An energy meter's front face needs one outer skin that keeps out dust and splashes, lets the display be read and lets three buttons be pressed.

- Cap face: 71.9 × 44.5 mm, corners chamfered 1.3. The cap will be recessed to suit the skin. Datum: face centre, recess floor.
- Display window 49 × 18, centred at y 7.2. Lamp hole, 3 mm, at (-21, -14).
- Buttons, 6.4 mm diameter, at x -12, 0 and 12, y -14. They stand 0.25 mm above the recess floor and sink 0.25 mm when pressed. Round each is a well, 9 mm wide and 0.5 deep.
- A resting skin must not load the buttons.
- IP54, V0, 30,000 a year.

Any hole is a leak, so the skin is one unbroken sheet of clear polycarbonate V0, 0.254 mm thick: the display and lamp shine through it and the buttons are pressed through it. At 68 × 41 mm it leaves a rim of the cap about 1.7 mm wide to shield its edge.

A flat sheet would lie on the buttons, which stand 0.25 mm proud. So a pillow 0.5 mm high is formed over each, leaving 0.25 mm free at rest. The pillow is 9 mm across its top, wider than the button, and its flank slopes at 45° to a 10 mm foot. At 12 mm spacing, 2 mm of flat film remains between neighbours for bonding.

The sheet is drawn hot over a plate with three raised discs, then trimmed. Shallow pillows draw without thinning much.

The model, in CadQuery:

```python
"""Window film. Unbroken, so that it seals the face; a pillow is embossed over each button."""

import cadquery as cq

FILM_W, FILM_L, FILM_T, PILLOW_D, PILLOW_H = 68, 41, 0.254, 9, 0.5
BUTTONS = [(x, -14) for x in (-12, 0, 12)]

pillow = cq.Solid.makeCone(PILLOW_D / 2 + PILLOW_H, PILLOW_D / 2, PILLOW_H)
pillows = cq.Workplane("XY").pushPoints(BUTTONS).eachpoint(lambda loc: pillow.moved(loc))

result = (
    cq.Workplane("XY")
    .box(FILM_W, FILM_L, FILM_T, centered=(True, True, False))
    .union(pillows.translate((0, 0, FILM_T)))
    .cut(pillows)
)
```
